- Roof and windscreen of a toy police car. It is also the rear link that guides the bonnet when the car becomes a robot, swinging 91.5°.
- Datum: standing upright; x from the centre, y rearward, z up, in mm.
- Lower axis: y 72, z 74.1. A bracket's lugs end at x ±28.35.
- Upper axis: y 49.7, z 195.7. The bonnet's cheeks end at x ±16.4.
- Both turn on pins with 3 mm journals, 3.4 long, put in from outside.
- It holds a pin at y 44.7, z 183.3: a 2 mm tip on the right, while the 3 mm part works a 2.6 thick fork at x 0.
- Light bar, 58 × 11.2, on the outside at z 137, with 5 mm lamps at x ±15.
- Speaker housing inside: two ears at x ±20, z 98, seated at y 71.8.
- The car's rear body begins below z 83.5.
- Load: 12 N between the axes. 200,000 a year.

The visible shell can do the link's work. I mould it in ABS, 1.2 mm thick, with the cavity on the outside and a slide on each side for the pin holes.

Two arms reach down to the lower axis and two lugs forward to the upper one, each just outside its neighbour. They are about 3 mm thick, so the 3.4 mm journals leave them free to turn in 3.15 mm bores. Round each bore at least 1.5 mm of plastic remains. At 6 N a side the stress stays within a few MPa, so stiffness and moulding set the thickness.

The fork's pin sits in a single lever right of centre, pressed into a 1.97 mm hole, which leaves the middle free for the fork.

The roof is curved, so the light bar gets a flat plinth, 59 × 12 mm, hollowed behind for the lamps. Two bosses inside take the speaker housing. The windscreen is sunk 0.22 mm to show its outline.

The model, in CadQuery:

```python
"""Roof."""

import math
import cadquery as cq

WALL = 1.2
DRAFT, LEAST_DRAFT = 1, 0.6
PIVOT_PLAY = 0.15
PILOT_D = 1.76
BOSS_D = 4.4
SHAFT_SEAT_D = 1.97
JOURNAL_D = 3
JOURNAL_L = 3.4
JOURNAL_HOLE_D, PIVOT_LUG_T = JOURNAL_D + PIVOT_PLAY, JOURNAL_L - 0.4


def turned(point, degrees, about=(0, 0)):
    c, s, u, v = math.cos(math.radians(degrees)), math.sin(math.radians(degrees)), point[0] - about[0], point[1] - about[1]
    return about[0] + u * c - v * s, about[1] + u * s + v * c


def polar(centre, radius, degrees):
    return turned((centre[0] + radius, centre[1]), degrees, centre)


A1 = (25, 45)  # torso on chassis
A2 = (4, 167)  # bonnet on torso
FOLD = 90  # the torso's swing
NOSE_DOWN = 5  # the raised bonnet's pitch
A2_CAR = turned(A2, FOLD, A1)
A3_CAR = (-49, 48.6)  # roof on bonnet: in the car, bonnet and roof stay 15 degrees short of a straight line


def raised(point):
    """Where a point (y, z) of the car's bonnet stands in the robot."""
    return turned((point[0] - A2_CAR[0] + A2[0], point[1] - A2_CAR[1] + A2[1]), NOSE_DOWN, A2)


A3 = raised(A3_CAR)
A4_Y = 72  # roof on rear body: equally far from both places of A3
A4 = (A4_Y, (A3[1] + A3_CAR[1]) / 2 - (A4_Y - (A3[0] + A3_CAR[0]) / 2) * (A3[0] - A3_CAR[0]) / (A3[1] - A3_CAR[1]))
A7_CAR = (-53, 46.5)
FORK_WAY = -102
FORK_PIN_R = 10
FORK_PIN = polar(A7_CAR, FORK_PIN_R, FORK_WAY)


def whole(half):
    """An outline from its half at u >= 0."""
    return [*half, *((-p[0], *p[1:]) for p in half[::-1] if p[0])]


def wire(workplane, outline):
    """A closed outline; a corner's third number is its radius."""
    corners, runs = [cq.Vector(p[0], p[1], 0) for p in outline], []
    for k, p in enumerate(corners):
        r = outline[k][2] if outline[k][2:] else 0
        if not r:
            runs.append((p,))
            continue
        a, b = (corners[k - 1] - p).normalized(), (corners[(k + 1) % len(corners)] - p).normalized()
        half = a.getAngle(b) / 2
        runs.append((p + a * (r / math.tan(half)), p + (a + b).normalized() * (r / math.sin(half) - r), p + b * (r / math.tan(half))))
    workplane = workplane.moveTo(runs[-1][-1].x, runs[-1][-1].y)
    for run in runs:
        workplane = workplane.lineTo(run[0].x, run[0].y)
        if run[1:]:
            workplane = workplane.threePointArc(run[1], run[2])
    return workplane.close()


def peg(centre, d, start, end, draft):
    """A round boss or hole along y, narrowing from start to end."""
    length = abs(end - start)
    cone = cq.Solid.makeCone(
        d / 2,
        d / 2 - length * math.tan(math.radians(draft)),
        length,
        cq.Vector(centre[0], start, centre[1]),
        cq.Vector(0, math.copysign(1, end - start), 0),
    )
    return cq.Workplane(obj=cone)


def curve(points):
    """A fair curve that is drawn toward the points between its two ends."""
    spans = len(points) - 2
    edge = cq.Edge.makeSpline([points[0], points[len(points) // 2], points[-1]], parameters=[0.0, spans / 2, float(spans)])
    spline = edge._geomAdaptor().Curve().BSpline()
    for k in range(1, spans):
        spline.InsertKnot(float(k))
    for k, p in enumerate(points, 1):
        spline.SetPole(k, p.toPnt())
    return edge


def panel(rows):
    """A smooth body through rows of (level, points): each is a fair curve, closed by a straight line."""
    sections = [[cq.Vector(x, y, level) for x, y in points] for level, points in rows]
    wires = [cq.Wire.assembleEdges([curve(s), cq.Edge.makeLine(s[-1], s[0])]) for s in sections]
    return cq.Workplane(obj=cq.Solid.makeLoft(wires))


def lug(outline, x0, x1, start, end):
    """A plate with this outline in (y, z), thinning from start down to end along y."""
    plate = wire(cq.Workplane("YZ", origin=(x0 - 1, 0, 0)), outline).extrude(x1 - x0 + 2)
    draft = cq.Workplane("XZ", origin=((x0 + x1) / 2, start, 0)).rect(x1 - x0, 600).extrude(start - end, taper=LEAST_DRAFT)
    return plate.intersect(draft)


ROOF_LUG_X = 16.4
HEAD_FORK_T = 2.6
ROOF_ROWS = [
    (82, [(0, 79.2), (20, 78.8), (32.4, 77.2), (33.6, 72), (37.2, 48)]),
    (112, [(0, 79.8), (20, 79.4), (32.4, 77.6), (33.8, 72.5), (37.2, 49)]),
    (140, [(0, 79.4), (20, 79), (32.4, 77.2), (33.8, 72), (37, 50)]),
    (165, [(0, 73.2), (20, 72.7), (31.8, 70.8), (33.4, 66), (36.2, 49)]),
    (192, [(0, 55), (20, 54.7), (31, 54), (34, 52), (35, 44)]),
]
ROOF_REAR_Z = 83.5
ROOF_PLAN = whole([(42, ROOF_REAR_Z), (42, 179), (31, 188, 6), (21, 190.5)])
ROOF_WAIST = [(40, 80), (73, 80), (73, 102), (54, 105), (57, 168), (57, 178), (54, 186), (54, 194), (40, 194)]
ROOF_ARM_X = 28.3  # outer face of the hinge's lugs
BEACON_Z, BEACON_SEAT_Y, BEACON_LAMP_X = 137, 80.2, 15
SPEAKER_Z = 106
POD_SCREW_X = 20
POD_EAR_Y = 71.8


def roof_form(wall=0.0):
    rows = []
    for z, half in ROOF_ROWS:
        deep = wall * (1 + max(z - 148, 0) / 62)  # the windscreen slopes
        moved = [(x, y - deep) for x, y in half[:2]] + [(half[2][0] - wall * 0.8, half[2][1] - deep), (half[3][0] - wall, half[3][1] - wall / 2), (half[4][0] - wall, half[4][1] - wall)]
        rows.append((z + wall * (z - 138) / 200, [(-x, y) for x, y in moved[:0:-1]] + moved))
    return panel(rows)


def beacon_block(width, depth, r, start, end):
    """A rounded block under the beacon, narrowing from start up to end."""
    outline = cq.Sketch().rect(depth, width).vertices().fillet(r)
    return cq.Workplane("ZX", origin=(0, start, BEACON_Z)).placeSketch(outline).extrude(end - start, taper=DRAFT)


pin, lever_x = raised(FORK_PIN), -HEAD_FORK_T / 2 - 0.3
core = roof_form(0.7)

windscreen = wire(cq.Workplane("XZ", origin=(0, 50, 0)), whole([(28, 152, 3), (28.5, 183, 3), (15, 187)])).extrude(-35)
roof = (
    roof_form()
    .cut(windscreen.cut(roof_form(0.22)))
    .union(beacon_block(59, 12, 3, 77.4, BEACON_SEAT_Y))
    .cut(roof_form(WALL))
    .cut(beacon_block(54, 9, 2, 74, BEACON_SEAT_Y - WALL))
    .cut(cq.Workplane("YZ").polyline(ROOF_WAIST).close().extrude(45, both=True))
    .intersect(wire(cq.Workplane("XZ", origin=(0, 40, 0)), ROOF_PLAN).extrude(-50))
)

# arms to the rear body, lugs and lever at the bonnet
y, z = A4
neck = [(y + 2.9, z - 3.2, 3), (76.5, ROOF_REAR_Z), (79, ROOF_REAR_Z), (79, 103), (y - 3.4, 90, 4), (y - 3.2, z - 3.2, 3)]
beyond = cq.Workplane("XY").box(15, 11, 110 - ROOF_REAR_Z, centered=False).translate((25, 74, ROOF_REAR_Z)).cut(core)
rear_arm = lug(neck, ROOF_ARM_X + 0.2, ROOF_ARM_X + 0.2 + PIVOT_LUG_T, 80, 66).cut(beyond)
roof = roof.union(rear_arm).union(rear_arm.mirror("YZ"))

y, z = A3
eye = [(67, 176.5), (67, 190.3), (55.6, 190.3), (y + 3.2, 191.4), (y + 3.1, z + 3.2, 3), (y - 3.2, z + 3.2, 3), (y - 3.2, z - 5, 5)]
arm = [(68, 175), (60, 188), (pin[0] - 2.8, pin[1] + 3, 2.6), (pin[0] - 2.8, pin[1] - 3, 2.6)]
beyond = cq.Workplane("XY").box(80, 85 - 55.6, 20.6, centered=False).translate((-40, 55.6, 170)).cut(core)
front_lug = lug(eye, ROOF_LUG_X, ROOF_LUG_X + 0.2 + PIVOT_LUG_T, 67, 45)
for part in (front_lug, front_lug.mirror("YZ"), lug(arm, lever_x - 3.2, lever_x + 0.2, 68, 40)):
    roof = roof.union(part.cut(beyond))

roof = (
    roof
    .cut(cq.Workplane("YZ").center(*A4).circle(JOURNAL_HOLE_D / 2).extrude(34, both=True))
    .cut(cq.Workplane("YZ").center(*A3).circle(JOURNAL_HOLE_D / 2).extrude(21, both=True))
    .cut(cq.Workplane("YZ").center(*pin).circle(SHAFT_SEAT_D / 2).extrude(-6))
)

for x in (POD_SCREW_X, -POD_SCREW_X):
    roof = roof.union(peg((x, SPEAKER_Z - 8), BOSS_D + 0.4, 80, POD_EAR_Y, DRAFT).intersect(core))
for x in (POD_SCREW_X, -POD_SCREW_X):
    # the cored hole for a tapping screw
    roof = roof.cut(peg((x, SPEAKER_Z - 8), PILOT_D, POD_EAR_Y, 77.75, LEAST_DRAFT))
roof = roof.cut(
    cq.Workplane("XZ", origin=(0, 75, BEACON_Z))
    .pushPoints([(BEACON_LAMP_X, 0), (-BEACON_LAMP_X, 0)])
    .circle(5.1 / 2)
    .extrude(-10)
)

result = roof
```
